Four of these posts, 1,200 a year, hang a robot's bag gripper from its top plate, and each pair also carries a swinging air cylinder between them. Take as datum the deck on which the post stands, midway between its two M8 screws, which are 50 mm apart: the top plate's underside is 135 mm up, its end face 15 mm inward and its M8 screw 25 mm inward, and the cylinder's 16 mm trunnion pin lies 147.1 mm up and 9.1 mm outward, in a pressed bush 22 mm outside with a 3 mm flange. The trunnion's shoulder is 11 mm from the plane of the screws; each post takes up to 590 N from the cylinder and a quarter of a 65 kg hanging load, in dusty air.

The thickness has little freedom: half of it plus the 3 mm bush flange must fit into 11 mm. Flat bar of 15 mm does, with 0.5 mm to spare, and still leaves 3.5 mm beside the M8 threads tapped 20 mm deep into its ends.

The post is sawn from 70 x 15 bar of 6061, light because it hangs at the end of the arm. The top plate rests on a milled step, 21 mm wide, which clears the plate's end by 1 mm. Beside it the post runs on to 166 mm, so the reamed 22 mm bore keeps almost 8 mm of metal above it. The neck at the bore has 27 x 15 = 405 mm², so the cylinder's 590 N makes only about 1.5 MPa. Tumbling and anodising finish it.

CAD program (FreeCAD, mm):

```python
"""Riser: the post, lying on a flat side with its height along x and outward along +y.

The origin is at mid-height on that side; the brief's datum on the deck is the point (-83, 0, 7.5).
TOP_PLATE to TRUNNION_Z are sizes, or places from the middle of the top plate's upper face;
only RISER_SCREWS count from the post's own middle.
"""

import math
import FreeCAD as App
import Part
from FreeCAD import Vector

FRONT = Vector(1, 0, 0)
BACK = Vector(-1, 0, 0)


def polar(radius, angle, centre=(0, 0)):
    return centre[0] + radius * math.cos(math.radians(angle)), centre[1] + radius * math.sin(math.radians(angle))


STOCK = 4
DRILL_POINT = 140
PITCH = {3: 0.5, 4: 0.7, 5: 0.8, 6: 1, 8: 1.25, 10: 1.5, 12: 1.75, 16: 2}


def core_size(d):
    return round((d - PITCH[d]) * 10 + 0.01) / 10


def tapped(spots, out, d, thread):
    """Blind tapped holes."""
    r, depth, top = core_size(d) / 2, thread + 3 * PITCH[d], STOCK / 2
    inward = out * -1
    holes = []
    for spot in spots:
        hole = Part.makeCylinder(d / 2, thread + top, spot + out * top, inward)
        core = Part.makeCylinder(r, depth, spot, inward)
        point = Part.makeCone(r, 0, r / math.tan(math.radians(DRILL_POINT / 2)), spot + inward * depth, inward)
        holes.append(hole.multiFuse([core, point]).removeSplitter())
    return holes


TOP_PLATE = (340, 150, 15)
UPPER_TOP = -150
RISER = (166, 70, 15)
RISER_X = 185
RISER_SCREWS = (-25, 25)
SHAFT_X = 160
SHAFT_Z = -232
JOURNAL = 16
SHAFT_BUSH = (JOURNAL, 22, 16, 28, 3)  # ISO 2795: bore, outside, length, flange, its thickness
STROKE = 80
CYLINDER_LENGTH, ROD_OUT = 45 + STROKE, 8
TRUNNION = (75, 24, 16)
LEVER_R, LEVER_OPEN, CLEVIS_DROP = 51, -48, 42  # the lever's angle from level with the hooks open; from the rod's end to the pin
CYLINDER_X, CLEVIS_PIN_Z = polar(LEVER_R, LEVER_OPEN, (SHAFT_X, SHAFT_Z))
CYLINDER_Z = CLEVIS_PIN_Z + CLEVIS_DROP + STROKE + ROD_OUT
TRUNNION_Z = CYLINDER_Z + CYLINDER_LENGTH + TRUNNION[1] / 2
RISER_MIDDLE = UPPER_TOP + RISER[0] / 2  # a riser is modelled lying, with its height along x
RISER_STEP, RISER_STEP_WIDTH = -TOP_PLATE[2] - RISER_MIDDLE, TOP_PLATE[0] / 2 + 1 - RISER_X + RISER[1] / 2
RISER_CUTS = [
    Part.makeBox(RISER[0] / 2 - RISER_STEP + 1, RISER_STEP_WIDTH + 1, RISER[2] + 2, Vector(RISER_STEP, -RISER[1] / 2 - 1, -1)),
    *tapped([Vector(RISER_STEP, RISER_SCREWS[0], RISER[2] / 2)], FRONT, 8, 20),
    *tapped([Vector(-RISER[0] / 2, y, RISER[2] / 2) for y in RISER_SCREWS], BACK, 8, 20),
    Part.makeCylinder(SHAFT_BUSH[1] / 2, RISER[2] + 2, Vector(TRUNNION_Z - RISER_MIDDLE, CYLINDER_X - RISER_X, -1)),
]

piece = Part.makeBox(*RISER, Vector(-RISER[0] / 2, -RISER[1] / 2, 0))
for room in RISER_CUTS:
    piece = piece.cut(room)

result = piece.removeSplitter()
Part.show(result)
```
